A cart's battery stands in a folded steel trough, open at both ends. Design the plate that closes an end and serves to lift the battery.

Datum: underside of the trough, at the middle of its width.
- Trough outside: 577 mm wide, 330 mm high, lower corners rounded to 8 mm, wall 4 mm.
- Six cells stand side by side against the plate, each 93 mm wide.
- Battery and tray weigh about 375 kg. A lifting beam pulls straight up with one hook at each end, its tip up to 25 mm thick.
- An insulated, live connector between two cells runs behind the middle of the plate, 24 mm from its inner face and 14 to 25 mm above the trough's top edge.
- On its way up, the plate's outer face passes the edge of the bay's opening at 29 mm.
- Air must reach the cells through the plate.
- The bay's cover lies 188 mm above the trough's top edge, and its ribs reach down to 68 mm above it.
- Acid mist is possible.
- 120 a year.

The plate repeats the trough's outline, 577 x 330 mm with 8 mm lower corners, so it is welded on edge to edge. It is 4 mm S235, the same thickness as the trough, and powder-coated with it against acid.

A lug grows out of the top edge, 180 mm wide at its foot and 60 mm high, which stays below the cover's ribs. Its 30 mm eye takes the hook's tip and has 23 mm of steel above it. The live connector lies right behind the eye, so the hook may reach at most 15 mm past the plate on the inside, and at most 20 mm on the outside, where it must pass the edge of the opening. A round hook with a 25 mm tip reaches further on both sides; the beam needs flat hooks cut to these limits. Half the battery pulls with 1.84 kN, which shears the steel over the eye at only 10 MPa.

Five upright slots, 20 x 160 mm and 93 mm apart, lie over the joints between the cells. Air enters there, while each cell still bears on solid plate. Laser cutting makes slots, eye and outline in one pass.

CAD program (CadQuery, mm):

```python
"""Tray end."""

import cadquery as cq

CELL_L = 93
CELL_H = 326
CELL_ROWS = 6
CELL_PLAY = 0.5
TRAY_T = 4
TRAY_R = 4
TRAY_TOP_Z = 500
TRAY_W = CELL_ROWS * (CELL_L + CELL_PLAY) + 2 * (TRAY_T + TRAY_R)
TRAY_Z = TRAY_TOP_Z - CELL_H - TRAY_T

TRAY_H = TRAY_TOP_Z - TRAY_Z

w, lug = TRAY_W / 2, 60
end = (
    cq.Workplane("XY")
    .polyline([(-w, 0), (w, 0), (w, TRAY_H), (lug + 30, TRAY_H), (lug - 30, TRAY_H + lug),
               (30 - lug, TRAY_H + lug), (-lug - 30, TRAY_H), (-w, TRAY_H)])
    .close()
    .extrude(TRAY_T)
    .edges("|Z").edges("<Y").fillet(TRAY_R + TRAY_T)
    .edges("|Z").edges(">Y").fillet(20)
)
eye = cq.Workplane("XY").center(0, TRAY_H + 22).circle(15).extrude(TRAY_T)  # lifting eye
vents = (
    cq.Workplane("XY")
    .center(0, TRAY_H / 2)
    .rarray(CELL_L, 1, CELL_ROWS - 1, 1)
    .slot2D(160, 20, 90)
    .extrude(TRAY_T)
)  # vents

result = end.cut(eye).cut(vents)
```
